On top of a welding robot's elbow is a small machined pad, 64 mm long and 60 wide, with four M6 threads on a rectangle 38 mm long and 40 wide. A wire feeder of about 4 kg has to stand on it, mostly behind it. Measured from the middle of the four threads, the feeder's insulating slab, 164 x 88 mm, is centred 45 mm to the rear; it has M4 threads in its underside at 103 and 71 mm to the rear, 32 to each side, and at 7 mm to the front, 36 to each side. Above the four M6 threads it has through holes of 13.5 mm, for the screws' heads and their key. A stay for the wire conduit is bolted on at the left, against a plane 54 mm from the middle, by two M5 screws 140 and 178 mm to the rear and 17 above the pad. The conduit may pull with 100 N, 319 mm to the rear. One per robot, 1,500 a year.

The conduit's pull is the hard case: 100 N acts 286 mm behind the pad's rear edge, 29 N m. A flat 3 mm sheet 108 mm wide would see about 180 MPa and sag. With both edges turned up to 26 mm the same sheet sees about 26 MPa.

So it is a channel, 220 mm long, 108 wide and 3 mm thick. The left flank then lies just where the stay needs a face. Its two 5.5 mm holes sit 17 mm up, more than 5 mm clear of the bend, so they stay round when the sheet is folded. Inside, the flanks leave 102 mm for the 88 mm slab.

S355 folds well at an inside radius of 6 mm, twice its thickness. Laser and press brake need no special tool for 1,500 a year, and paint protects it from rust.

The model, in build123d:

```python
"""Feeder bracket. X points forward, Y left and Z up; the origin lies in the plane of the machined pad's face, 55 mm behind the middle of the four M6 threads."""

import math
from typing import NamedTuple
from build123d import *

def facing(normal, across):
    return lambda x=0, y=0, z=0: Plane((x, y, z), x_dir=across, z_dir=normal)


up = facing((0, 0, 1), (1, 0, 0))
left = facing((0, 1, 0), (1, 0, 0))
front = facing((1, 0, 0), (0, 1, 0))
CENTRE = [(0, 0)]


def grid(us, vs):
    return [(u, v) for u in us for v in vs]


def over(face):
    """The same face, looking the other way."""
    return Plane(face.origin, x_dir=face.x_dir, z_dir=-face.z_dir)


class Holes(NamedTuple):
    """Holes that go down from a face; kind: drill, flat (a counterbore), ream or tap."""
    face: Plane
    points: list
    d: float
    depth: float
    kind: str = "drill"
    through: bool = False
    fine: float = 0

    @property
    def pitch(self):
        return self.fine or PITCH[self.d]


class Bolts(NamedTuple):
    """Screws that go into a face, their heads a grip and a washer above it."""
    face: Plane
    points: list
    m: int
    length: int
    grip: float
    head: str = "ISO4762"
    washer: float = 0

    def seen_from(self, place):
        return Plane(place.location.inverse() * self.face.location)

    def tapped(self, place=Plane.XY, through=0):
        return Holes(self.seen_from(place), self.points, self.m, through or math.ceil(self.length - self.grip - self.washer + 2 * PITCH[self.m]), "tap", bool(through))

    def clear(self, place=Plane.XY):
        return Holes(self.seen_from(place).offset(self.grip), self.points, CLEAR[self.m], self.grip, "drill", True)

    def sunk(self, depth, place=Plane.XY):
        return Holes(self.seen_from(place).offset(self.grip + depth), self.points, 2 * self.m + 2 if self.washer else COUNTERBORE[self.m], depth, "flat")


PITCH = {3: 0.5, 4: 0.7, 5: 0.8, 6: 1, 8: 1.25, 10: 1.5, 12: 1.75, 14: 2, 16: 2}  # ISO 261
CLEAR = {3: 3.4, 4: 4.5, 5: 5.5, 6: 6.6, 8: 9, 10: 11, 12: 13.5, 14: 15.5, 16: 18}  # ISO 273
COUNTERBORE = {3: 6.5, 4: 8, 5: 10, 6: 11, 8: 15, 10: 18, 12: 20, 16: 34}
TRAY_ENDS, TRAY_WIDTH, TRAY_HEIGHT, TRAY_THICK, TRAY_BEND = (-132, 88), 108, 26, 3, 6
TRAY_BOLTS = Bolts(up(), grid((36, 74), (-20, 20)), 6, 16, TRAY_THICK)
PAD = up(10, 0, TRAY_THICK)
PAD_BOLTS = Bolts(over(PAD), grid((-58, -26), (-32, 32)) + [(52, -36), (52, 36)], 4, 12, TRAY_THICK)
STAY_THICK = 8
STAY_BOLTS = Bolts(left(0, TRAY_WIDTH / 2, 17), [(-85, 0), (-123, 0)], 5, 20, STAY_THICK)
CUT = Mode.SUBTRACT


def outline(face, points):
    """A sketch through corners (u, v) or (u, v, radius)."""
    with BuildSketch(face) as sketch:
        Polygon(*[p[:2] for p in points], align=None)
        for u, v, radius in (p for p in points if len(p) == 3):
            fillet(sketch.vertices().sort_by_distance((u, v, 0))[0], radius)
    return sketch.sketch


def disc(face, d, points=CENTRE):
    with BuildSketch(face) as sketch:
        with Locations(*points):
            Circle(d / 2)
    return sketch.sketch


def pilot_of(holes):
    """Diameter and depth of the drill that goes before a tap or reamer."""
    if holes.kind == "tap":
        return round(holes.d - holes.pitch + 0.01, 1), holes.depth + (0 if holes.through else 3 * holes.pitch)
    return holes.d - 0.2, holes.depth + (0 if holes.through else 0.5)


def drill(*patterns):
    for holes in patterns:
        extrude(disc(holes.face, holes.d, holes.points), -holes.depth, mode=CUT, clean=False)
        if holes.kind in ("tap", "ream") and not holes.through:
            d, depth = pilot_of(holes)
            extrude(disc(holes.face, d, holes.points), -depth, mode=CUT, clean=False)


TRAY_SIDE_HOLES = Holes(STAY_BOLTS.face, STAY_BOLTS.points, CLEAR[STAY_BOLTS.m], TRAY_THICK, "drill", True)

side, t = TRAY_WIDTH / 2, TRAY_THICK
half = [(side, 0, TRAY_BEND + t), (side, TRAY_HEIGHT), (side - t, TRAY_HEIGHT), (side - t, t, TRAY_BEND)]
with BuildPart() as tray:
    extrude(outline(front(TRAY_ENDS[0]), half + [(-p[0], *p[1:]) for p in half[::-1]]), TRAY_ENDS[1] - TRAY_ENDS[0])
    drill(TRAY_BOLTS.clear(), PAD_BOLTS.clear(), TRAY_SIDE_HOLES)

result = tray.part
```
